Gear pins in our small servo end in a case of glass-filled nylon. Each of three pin ends needs a piece between pin and plastic.

The pin is hardened and ground, 2.00 mm across, and reaches at least 2.4 mm into the piece. The pocket in the plastic is milled, 4.00 mm across and 2.5 mm deep, measured from its rim. A steel or brass gear turns on the pin beside the pocket; its end face must run against your piece 0.3 mm above the rim, never on the plastic.

The worst of the three ends takes 140 N sideways at stall, for a second or two. The pin must slip in by hand when the case is closed, yet stay square and within about 0.01 mm of play. Air 0 to 60 °C, with grease. 150,000 a year.

Bare in the plastic, the pin would have 2.1 mm below the rim, 0.3 mm of it end chamfer, and press with 140 / (2 x 1.8) = 39 MPa, and warm nylon would creep under it. A 4 mm bush bears on 2.2 mm of the pocket, the rest being its end chamfer, and spreads the same load to 140 / (4 x 2.2) = 16 MPa.

I turn it from free-cutting brass bar, which suits this quantity and also makes a good face for a greased gear to rub on. The length is 2.8 mm: 2.5 in the pocket and 0.3 proud as the gear's thrust face.

Outside it is 4.04 mm over a knurl, so it presses in by 0.04 mm and the knurl bites. The bore is 2.01 mm, which gives the pin its 0.01 mm. Both ends have 0.3 mm chamfers inside and out. The piece can go in either way round, and the pins find their holes when the cover comes down.

The part in build123d (millimetres):

```python
"""Pin bush. Knurled outside, to bite in the plastic; the knurl is drawn plain"""

from build123d import *

LEAD_IN = 0.3
BUSH_D = 4
BUSH_L = 2.8
BUSH_BORE = 2.01
PLASTIC_PRESS = 0.04

outer, bore = (BUSH_D + PLASTIC_PRESS) / 2, BUSH_BORE / 2
with BuildPart() as bush:
    with BuildSketch():
        Circle(outer)
        Circle(bore, mode=Mode.SUBTRACT)
    extrude(amount=BUSH_L)
    chamfer(bush.edges().filter_by(GeomType.CIRCLE).group_by(SortBy.RADIUS)[-1], LEAD_IN)
    chamfer(bush.edges().filter_by(GeomType.CIRCLE).group_by(SortBy.RADIUS)[0], LEAD_IN)

result = bush.part
```
